This part is the gate that keeps coiled glass tube from springing out of its support. Two parallel 1.0 mm round bars lie 26.5 mm apart, centre to centre, with an open coil spring of 1.95 mm inside radius stretched between them, its axis crossing both. Bundles of jacketed glass pass through the spring and reach 1.1 mm outward of its axis.

The gate goes in last, from above, down through the spring and outside the bundles. It must stay put on both bars through years of oven cycles up to 370 °C. The glass pushes it outward with 0.19 N in all, and the spring's turns may back it up. No edge may scratch the jacket. Each product has six, so 120,000 a year.

Between the glass at 1.1 mm and the spring's turns at 1.95 mm there is 0.85 mm. A 0.4 mm wire centred at 1.6 mm leaves 0.3 mm to the bundles and 0.15 mm to the turns at mid-length, so it bends only slightly before the spring backs it.

The top is a hairpin over the upper bar, with a 1.6 mm tail flared by 15° to lead it on. The shank slants by 3° to the other side of the lower bar, where the foot wraps 270° and stops the wire lifting out.

The foot has to be straight to pass down the spring, and is curled with pliers afterwards. At a 0.7 mm centre-line radius the outer fibre stretches by 0.2 / 0.7, or 29%, so the wire is soft 304, not spring-hard. Both ends have a 0.1 mm chamfer, and electropolishing takes off what burr is left.

The model, in CadQuery:

```python
"""Locking wire. Flat, with the lower arm on the z axis and y up. The foot is straight until it is fitted."""

from math import asin, cos, degrees, radians, sin
import cadquery as cq

WIRE = 1.0
HEIGHT = 26.5               # from arm to arm
FINE_WIRE = 0.4
SEAT = (WIRE + FINE_WIRE) / 2           # centre to centre where it lies on an arm
LOCK_CHAMFER = 0.1          # polished round, so that no cut edge meets the jacket
LOCK_TAIL = 1.6
LOCK_FLARE = 15             # of the tail, which leads the head on to the upper arm
LOCK_WRAP = 270             # of the foot, closed round the lower arm
LOCK_SLANT = degrees(asin(2 * SEAT / HEIGHT))
LOCK_FOOT = SEAT * radians(LOCK_WRAP)


def polar(radius, angle, z=0):
    return cq.Vector(radius * cos(radians(angle)), radius * sin(radians(angle)), z)


LOCK_DOWN, LOCK_SIDE = polar(1, LOCK_SLANT - 90), polar(SEAT, LOCK_SLANT)
TAIL_DOWN, TAIL_SIDE = polar(1, LOCK_SLANT + LOCK_FLARE - 90), polar(SEAT, LOCK_SLANT + LOCK_FLARE)
UPPER_ARM = cq.Vector(0, HEIGHT, 0)
LOCK_TIP = UPPER_ARM + TAIL_SIDE + TAIL_DOWN * LOCK_TAIL
closed = True

head_start = UPPER_ARM + TAIL_SIDE
path = (
    cq.Workplane("XY")
    .moveTo(LOCK_TIP.x, LOCK_TIP.y)
    .lineTo(head_start.x, head_start.y)
    .threePointArc(
        UPPER_ARM + polar(SEAT, LOCK_SLANT + (180 + LOCK_FLARE) / 2),
        UPPER_ARM - LOCK_SIDE,
    )
)
if closed:
    path = path.lineTo(LOCK_SIDE.x, LOCK_SIDE.y).threePointArc(
        polar(SEAT, LOCK_SLANT - LOCK_WRAP / 2),
        polar(SEAT, LOCK_SLANT - LOCK_WRAP),
    )
else:
    foot = LOCK_SIDE + LOCK_DOWN * LOCK_FOOT
    path = path.lineTo(foot.x, foot.y)

wire = (
    cq.Workplane(cq.Plane(origin=LOCK_TIP, xDir=cq.Vector(0, 0, 1), normal=TAIL_DOWN))
    .circle(FINE_WIRE / 2)
    .sweep(path)
    .faces("%PLANE")
    .edges()
    .chamfer(LOCK_CHAMFER)
)

result = wire
```
